Twelve a year are needed to join the corners of a floor frame from underneath.

- Two profiles, both 40 mm wide with undersides level, meet at a right angle. The end of one butts against the side of the other.
- Datum: the point where their centre lines cross. The butting profile starts 20 mm from it. The other runs past it by 20 mm.
- Both have a nut slot for M8 along the centre line of the underside.
- The frame stands 30 mm off the floor, and damp or dry sand fills that space.
- The 80 kg machine is carried by its butting profiles, which puts 200 N on each corner.
- Left and right corners both occur.

The joint lies buried in sand, so the plate is 304 stainless and needs no coating. It is a flat L, laser-cut. Turned over, the same piece fits left and right corners.

Each leg is 40 mm wide, like the profiles. Two 9 mm holes hold each profile: at 0 and 60 mm on the one that runs past, and at 45 and 90 mm on the one that butts.

Carrying is the worst load. The 200 N crosses from the first screw at 45 mm to the other profile's centre line, which makes 9 N m. With a hole in it, the 5 mm plate has 31 mm of width left, and the stress is about 70 MPa. At 2 mm thick it would be over 400 MPa, and the plate would bend for good.

The inner corner has a 5 mm radius.

The part in build123d (millimetres):

```python
"""Corner plate."""

from build123d import *

CLEAR = {3: 3.4, 4: 4.5, 5: 5.5, 6: 6.6, 8: 9}
PLATE = 5
BEAM = 40  # catalogue profile 40 x 40, slot 8, sawn from mill lengths
CORNER_HOLES = [(0, 0), (60, 0), (0, 45), (0, 90)]  # under the sand
CORNER_LEGS = (80, 110)
HANGING = (Align.CENTER, Align.CENTER, Align.MAX)


def outline(corners):
    """A face through corners (x, y), or (x, y, radius) where they are rounded."""
    area = sum(a[0] * b[1] - a[1] * b[0] for a, b in zip(corners, corners[1:] + corners[:1]))
    with BuildSketch() as face:
        Polygon(*[c[:2] for c in corners[::1 if area > 0 else -1]], align=None)
        for x, y, radius in (c for c in corners if len(c) == 3):
            fillet(face.vertices().sort_by_distance((x, y, 0))[0], radius)
    return face.sketch


def drill(places, d, depth):
    with Locations(*places):
        Cylinder(d / 2, depth, align=HANGING, mode=Mode.SUBTRACT)


def corner_legs():
    half, (x, y) = BEAM / 2, CORNER_LEGS
    return [(x, -half, 3), (x, half, 3), (half, half, 5), (half, y, 3), (-half, y, 3)]


with BuildPart() as plate:
    extrude(outline([(-BEAM / 2, -BEAM / 2, 3), *corner_legs()]), PLATE)
    drill([(x, y, PLATE) for x, y in CORNER_HOLES], CLEAR[8], PLATE)

result = plate.part
```
